On a four-wheeled field robot, this piece carries one wheel's bearing housing on its outer side and the drive gearmotor on its inner side. Measured from the axle, a chassis tube runs lengthwise above, its underside at 65 mm and its middle at 85 mm, with its outer face in the plane of this piece's inner face. A U-shaped sheet pan butts against the same face: floor 65 mm below the axle, walls 215 mm inboard and 150 mm outboard along the vehicle, outer bend radius 4 mm. The housing has a 118 mm flange, a 62 mm spigot 5.5 mm long and four M8 screws on a 100 mm circle at 45 degrees, which reach through into the gearmotor. Worst loads are 1,940 N upward 74 mm outboard, 480 N sideways at the ground 205 mm below, and 200 Nm of drive torque. It works in wet soil; 40 are needed a year.

The piece must join housing, motor, tube and pan in one plane, so a flat laser-cut plate of S235 does it and welds directly to the chassis.

The wheel's moment is 1,940 x 0.074 + 480 x 0.205 = 242 Nm. Tube and pan hold the plate above and below, so about half goes each way. Across the flange's 118 mm, 6 mm of steel sees 121,000 x 6 / (118 x 36) = 171 MPa. At 5 mm it would be 246 MPa, above the yield of 235.

The plate is 365 x 150 mm. Its top overlaps the tube by 20 mm for the weld, and its 4 mm corners follow the pan's bends. The 63 mm bore clears the spigot, and at 6 mm thick the plate keeps the spigot's end 0.5 mm short of the motor's face. Four 9 mm holes take the screws. The outline has no handed feature, so one plate, turned over, serves all four wheels. It is coated with the welded frame.

CAD program (OpenSCAD, mm):

```openscad
// Axle cheek. Around the axle; x points away from the middle of the vehicle.

$fn = 96;
eps = 0.01;

CLEAR_8 = 9;
SHEET = 2;
TUBE = 40;
BOTTOM = 270;
LOW_Z = BOTTOM + TUBE / 2;
CHEEK_T = 6;
AXLE_BOX_X = [105, 470];
UNDERSIDE = 140;
WHEELBASE = 640;
TYRE_D = 410;
AXLE_Z = TYRE_D / 2;
HUB_CIRCLE = 100;
HUB_SPIGOT_D = 62;

module bolt_circle(circle, count, start = 0)
    for (k = [0 : count - 1])
        rotate([0, 0, start + k * 360 / count])
            translate([circle / 2, 0, 0])
                children();

// A box between the given faces, with upright corners of radius r.
module block(xs, ys, zs, r)
    translate([xs[0], ys[0], zs[0]])
        linear_extrude(height = zs[1] - zs[0])
            offset(r = r)
                offset(delta = -r)
                    square([xs[1] - xs[0], ys[1] - ys[0]]);

module hole(d)
    translate([0, 0, -eps])
        cylinder(d = d, h = CHEEK_T + 2 * eps);

module cheek()
    difference() {
        block([for (x = AXLE_BOX_X) x - WHEELBASE / 2],
              [UNDERSIDE - AXLE_Z, LOW_Z - AXLE_Z],
              [0, CHEEK_T], r = 2 * SHEET);
        hole(HUB_SPIGOT_D + 1);
        bolt_circle(HUB_CIRCLE, 4, 45)
            hole(CLEAR_8);
    }

cheek();
```
